Each driven wheel of a store robot hangs on a fixed axle, and this block carries that axle on the chassis plate. The axle's centre lies 19 mm above the plate. It is of stainless steel, 14.95 mm in diameter with flats above and below, 12 mm apart, and must come out sideways when a clamp bar above it is slackened. From the block's centre, plate and bar have M6 holes at ±8 mm along the axle and ±15 mm across it, and the plate has two 4 mm dowels at ±25 mm across, standing 6 mm high. A brake plate lies 15 mm outboard, and inboard the plate ends at 24 mm. A bump lifts the tyre with 300 N, 59 mm outboard of the centre. Wet floors; 100 a year.

The block must set the wheel's direction and let go of it easily. I mill it from 6061, 30 × 60 × 24.5 mm, with sides, seat and holes in one set-up so that the axle's seat is true to the dowel hole. The slot for the second dowel opens only below, so it takes a second set-up, held by the milled sides and set from that hole; an error of 0.05 mm there, 50 mm from the hole, turns the wheel by 0.06°.

The slot is 15 mm wide, and its floor lies 13 mm above the plate, under the axle's lower flat. The block's top is 0.5 mm below the upper flat, so the bar presses on the axle and not on the block. On wet floors bare aluminium corrodes against the stainless axle, and with only 0.05 mm of play the slot could seize it, so the seat must be greased each time the axle goes in. Four 6.6 mm holes let the same screws hold block, axle and bar. The bump gives 300 × 59 = 17.7 N m; over screw rows 16 mm apart that is 1,106 N, and half the lift adds 150 N, so each outer screw takes about 630 N, which is little for M6.

One dowel fits a reamed 4 mm hole and places the block. The other stands in a slot 4.05 × 5 mm and only aims it, so the spacing of the dowels needn't be exact.

The model, in CadQuery:

```python
"""Axle block."""

import cadquery as cq

LOW = (True, True, False)
CLEAR = {2: 2.4, 3: 3.4, 4: 4.5, 5: 5.5, 6: 6.6}
PLATE = 6


def both(*spots):
    """Each spot on the left (+x) and on the right."""
    return [(side * x, y) for x, y in spots for side in (1, -1)]


WHEEL_D = 190
AXLE_Z = WHEEL_D / 2
AXLE_FLATS = 12
CASTOR_H = 70
CHASSIS_Z = CASTOR_H
CHASSIS_TOP = CHASSIS_Z + PLATE
BLOCK_W = 30
BLOCK_L = 60
BLOCK_GAP = 0.5
BLOCK_SLOT = 15
BLOCK_BREAK = 0.3
BLOCK_H = AXLE_Z + AXLE_FLATS / 2 - BLOCK_GAP - CHASSIS_TOP
BLOCK_SCREWS = both((8, 15), (8, -15))
BLOCK_DOWELS = [(0, 25), (0, -25)]
DOWEL_D = 4
DOWEL_SLOT_W, DOWEL_SLOT_L, DOWEL_SLOT_DEPTH = 4.05, 5, 7  # one dowel places the block; the other stands in a slot and only aims it

axle_slot = cq.Workplane("XY", origin=(0, 0, AXLE_Z - AXLE_FLATS / 2 - CHASSIS_TOP)).box(
    BLOCK_W, BLOCK_SLOT, AXLE_FLATS, centered=LOW
)

block = (
    cq.Workplane("XY")
    .box(BLOCK_W, BLOCK_L, BLOCK_H, centered=LOW)
    .cut(axle_slot)
    .faces(">Z")
    .edges("|X")
    .chamfer(BLOCK_BREAK)
    .copyWorkplane(cq.Workplane("XY", origin=(0, 0, BLOCK_H)))
    .pushPoints(BLOCK_SCREWS)
    .hole(CLEAR[6])
    .copyWorkplane(cq.Workplane("XY", origin=(0, 0, BLOCK_H)))
    .pushPoints([BLOCK_DOWELS[0]])
    .hole(DOWEL_D)
    .copyWorkplane(cq.Workplane("XY"))
    .pushPoints([BLOCK_DOWELS[1]])
    .slot2D(DOWEL_SLOT_L, DOWEL_SLOT_W, 90)
    .cutBlind(DOWEL_SLOT_DEPTH)
)

result = block
```
